Between a robot's earthed tool flange and the steel mount of its welding torch, something must carry the load and block the welding voltage, up to 113 V. The flange follows ISO 9409-1-40-4-M6: a 25 mm recess 6 mm deep, four M6 threads on a 40 mm circle at 45° to the axes, and on the same circle at 90° a 6 mm dowel that stands out 5 mm. The mount is a flat 6 mm plate that covers the whole joint, 70 mm wide. No metal joined to the flange may come within 2 mm of metal joined to the mount. The wrist's drives can load the joint with 90 N·m in bending, when the forearm rolls with the wrist bent at a right angle, and 34 N·m in twist. Expect heat and spatter nearby, and 1,500 joints a year.

No screw may pass from mount to flange, so the disc has two separate sets: one holds it to the flange, the other holds the mount to it. It is turned from phenolic laminate rod, which insulates, stands the heat and takes threads.

It is 70 mm across and 16 mm thick. A 24.9 mm spigot, 4 mm long, centres it in the recess, and a reamed hole takes the dowel. Four M6 screws sit in counterbores 10.5 mm deep; with a washer, their heads end 2.9 mm below the mount.

The mount gets four blind M5 threads on a 52 mm circle, with 2.4 mm of laminate left below the drill. Three stand at 0°, 180° and 270°. The fourth is at 110°, because at 90° it would come to about 1 mm from the earthed dowel; here it has over 4 mm.

In bending, one thread may carry 90/0.052 = 1.7 kN. Over 10 mm of engagement that is about 14 MPa in shear.

The model, in CadQuery:

```python
"""Insulating disc."""

import math
import cadquery as cq

DOWEL_SLIP = 0.02  # a dowel's hole is reamed this much larger in the piece that comes off
PITCH = {3: 0.5, 4: 0.7, 5: 0.8, 6: 1, 8: 1.25, 10: 1.5, 12: 1, 16: 2, 20: 1.5}  # M12 and M20 are the fine threads of fittings
CLEARANCE = {3: 3.4, 4: 4.5, 5: 5.5, 6: 6.6, 8: 9, 10: 11, 16: 18, 20: 22}  # ISO 273


def ring(d, count, start=0, centre=(0, 0)):
    return polar(d, [start + 360 * k / count for k in range(count)], centre)


def polar(d, angles, centre=(0, 0)):
    return [(centre[0] + d / 2 * math.cos(math.radians(a)), centre[1] + d / 2 * math.sin(math.radians(a))) for a in angles]


TOOL_RECESS = 25
TOOL_SPOTS = ring(40, 4, 45)
TOOL_DOWEL = polar(40, [90])
INSULATOR_D, INSULATOR_T, MOUNT_SPOTS = 70, 16, polar(52, (0, 110, 180, 270))
EDGE = 0.8

disc = cq.Workplane("XY").circle(INSULATOR_D / 2).extrude(INSULATOR_T).edges("%CIRCLE").chamfer(EDGE)
spigot = cq.Workplane("XY").circle((TOOL_RECESS - 0.1) / 2).extrude(-4).faces("<Z").edges().chamfer(EDGE)
dowel = cq.Workplane("XY").pushPoints(TOOL_DOWEL).circle((6 + DOWEL_SLIP) / 2).extrude(5.5)

result = (
    disc.union(spigot)
    .faces(">Z").workplane(origin=(0, 0, 0))
    .pushPoints(TOOL_SPOTS)
    .cboreHole(CLEARANCE[6], 13, 10.5)  # the earthed heads lie 3 mm under the mount
    .faces(">Z").workplane(origin=(0, 0, 0))
    .pushPoints(MOUNT_SPOTS)
    # Under a blind thread the tap drill goes three pitches deeper.
    .cboreHole(round(5 - PITCH[5] + 0.01, 1), 5, 11.2, 11.2 + 3 * PITCH[5])
    .cut(dowel)
)
```
